The plate in question heats and locates the exchangeable block of a lab shaker. Origin: centre of its top face, x across, y to the rear.

- The block's flat aluminium underside rests on it, pressed down with 120 N.
- Two studs under the block, at (±57, 0), have 7.6 mm heads that pass through. Above them, cones of 10° per side, 9.39 mm across at the top face, take 120 N of side pull without rattle. A cold block must fit a hot plate.
- Below, four steel spacers, 4.3 mm bore and 7 mm outside, carry it at (±57, ±22). A latch slides on its underside, 4 mm below the origin.
- A 92 × 56 mm foil heater of 100 W is pressed on from below by a backing plate with screw holes at (±36, ±18).
- Thermal cut-out: screws at (±12, 0). Sensor, 3.9 × 3 mm: (0, −16), from below.
- Contacts limit the plate to 39 mm in front.

It reaches 115 °C and gets wet. We make 2,000 a year.

Heat must cross two flat joints, from the foil below and to the block above. So I mill the plate from 6061-T6, with both faces flat, and anodise it against spills. It measures 130 × 72 × 4 mm, which leaves over 2.7 mm of metal outside the studs' holes.

Each stud's seat is 8 mm wide at the underside, so that the heads pass, and opens at 10° per side to 9.4 mm at the top. It takes the stud's cone with about 0.01 mm of clearance. The right-hand seat is a slot, 1 mm longer. Between a cold block and a plate 90 K hotter, the 114 mm between studs differ by 114 × 23e-6 × 90 = 0.24 mm, and two round seats would bind.

Screws to the spacers are countersunk, so nothing holds the block off. The 4 mm thickness gives the M3 threads for backing plate and cut-out enough length. It also takes the 3 mm deep sensor hole with 1 mm left above it, close to the block.

The part in FreeCAD (millimetres):

```python
"""Heating plate."""

import math

import FreeCAD as App
import Part
from FreeCAD import Vector


def four(x, y, about=(0, 0)):
    return [(about[0] + i * x, about[1] + j * y) for j in (-1, 1) for i in (-1, 1)]


M4_HOLE = 4.5
M4_SINK = 9.2
POSTS = four(57, 22)
PLATE = (130, 72)
PLATE_R = 5
PLATE_T = 4
BACKING_SCREWS = four(36, 18)
CUT_OUT_SCREWS, SENSOR, SENSOR_HOLE = [(-12, 0), (12, 0)], (0, -16), (4, 3)
STUDS, STUD_HOLE, STUD_SLOT, STUD_TAPER = [(-57, 0), (57, 0)], 8, 9, 10  # tapered seats leave no play; one is a slot, so that a cold block goes onto a hot plate

Z = Vector(0, 0, 1)


def rod(d, at, start, end):
    return Part.makeCylinder(d / 2, abs(end - start), Vector(*at, min(start, end)))


def tapered_slot(at, length, r_bottom, r_top):
    """Slot along x through the plate, length between the centres of its ends."""
    x, y = at
    x0, x1 = x - length / 2, x + length / 2
    section = Part.makePolygon([
        Vector(x0, y - r_bottom, -PLATE_T),
        Vector(x0, y + r_bottom, -PLATE_T),
        Vector(x0, y + r_top, 0),
        Vector(x0, y - r_top, 0),
        Vector(x0, y - r_bottom, -PLATE_T),
    ])
    middle = Part.Face(section).extrude(Vector(length, 0, 0))
    ends = []
    for end_x, turn in ((x0, 90), (x1, -90)):
        base = Vector(end_x, y, -PLATE_T)
        end = Part.makeCone(r_bottom, r_top, PLATE_T, base, Z, 180)
        end.rotate(base, Z, turn)
        ends.append(end)
    return middle.multiFuse(ends).removeSplitter()


plate = Part.makeBox(*PLATE, PLATE_T, Vector(-PLATE[0] / 2, -PLATE[1] / 2, -PLATE_T))
plate = plate.makeFillet(PLATE_R, [e for e in plate.Edges if e.BoundBox.ZLength > PLATE_T / 2])

holes = []

# 90 degree countersinks, open at the top
sink_depth = (M4_SINK - M4_HOLE) / 2
for post in POSTS:
    holes.append(rod(M4_HOLE, post, -PLATE_T, -sink_depth))
    holes.append(Part.makeCone(M4_HOLE / 2, M4_SINK / 2, sink_depth, Vector(*post, -sink_depth)))

# the stud seats widen towards the top
stud_r = STUD_HOLE / 2
stud_r_top = stud_r + PLATE_T * math.tan(math.radians(STUD_TAPER))
holes.append(Part.makeCone(stud_r, stud_r_top, PLATE_T, Vector(*STUDS[0], -PLATE_T)))
holes.append(tapered_slot(STUDS[1], STUD_SLOT - STUD_HOLE, stud_r, stud_r_top))

for screw in CUT_OUT_SCREWS + BACKING_SCREWS:
    holes.append(rod(3, screw, -PLATE_T, 0))  # M3

holes.append(rod(SENSOR_HOLE[0], SENSOR, -PLATE_T, SENSOR_HOLE[1] - PLATE_T))

result = plate.cut(holes).removeSplitter()
Part.show(result)
```
